This upright shaft carries and turns one upper door of a delivery robot, a leaf of 0.5 kg whose middle is 130 mm off the axis. Heights are from the top of the lower bearing plate.

Two plastic bushes, 6 mm bore and 4 mm long, hold the shaft. The lower one's flange ends at 1 mm and its bore reaches down to −3. The upper one's flange starts at 255 mm. The frame between them is screwed together, so the shaft must never be pinched. A gear and two hinge arms, all with 8.03 mm bores, are fixed by 3 mm cross pins at 12, 51 and 171 mm, parallel to each other. The gear's face is at 1 mm. The torque reaches 2.5 N m. Drinks and disinfectant may run down it; 6,000 a year.

The bores ask for 8 mm, so I start from bright bar of that size and turn only the two ends. Stainless 303 cuts freely and resists drinks and cleaner.

The journals are 5.96 mm for the 6 mm bushes. The lower shoulder, at 1 mm, stands on the bush's flange and carries the door's weight. The upper one is at 254 mm, 1 mm short of its flange, which takes up the frame's tolerance. The upper journal is 5 mm long, so it fills the bush even when the shaft sits low.

Torque enters at 12 mm and leaves at 51 and 171, so the thin journals carry none of it. In the 8 mm part it gives 16 × 2,500 / (π × 8³) = 25 MPa. The cross holes raise that several times locally, still well below yield.

All three holes are drilled in one jig, since their common direction sets the door's angle to its gear.

The part in OpenSCAD (millimetres):

```openscad
// Upper door shaft.

$fn = 96;

FRAME_TOP = 820;
SHAFT_D = 8;
JOURNAL_D = 6;
END_PLAY = 1;
HUB_L = 8;
CROSS_PIN = 3;
GEAR_W = 7;
DRIVE_Z = 564;
DRIVE_T = 3;
DOOR_ARM_Z = [615, 735];

JOURNAL_R = JOURNAL_D / 2 - 0.02;
SHAFT_R = SHAFT_D / 2;
SHAFT_TIP = 5;
near = 1;
far = FRAME_TOP - 1 - END_PLAY - DRIVE_Z;
SHAFT_PINS = [near + GEAR_W + HUB_L / 2, for (z = DOOR_ARM_Z) z - DRIVE_Z];

eps = 0.1;

module shaft() {
    rotate_extrude()
        polygon([
            [0, -DRIVE_T],
            [JOURNAL_R - 0.5, -DRIVE_T],
            [JOURNAL_R, 0.5 - DRIVE_T],
            [JOURNAL_R, near],
            [SHAFT_R - 0.3, near],
            [SHAFT_R, near + 0.3],
            [SHAFT_R, far - 0.3],
            [SHAFT_R - 0.3, far],
            [JOURNAL_R, far],
            [JOURNAL_R, far + SHAFT_TIP - 0.5],
            [JOURNAL_R - 0.5, far + SHAFT_TIP],
            [0, far + SHAFT_TIP]
        ]);
}

difference() {
    shaft();
    for (z = SHAFT_PINS)
        translate([0, 0, z])
            rotate([90, 0, 0])
                cylinder(d = CROSS_PIN, h = SHAFT_D + 2 * eps, center = true);
}
```
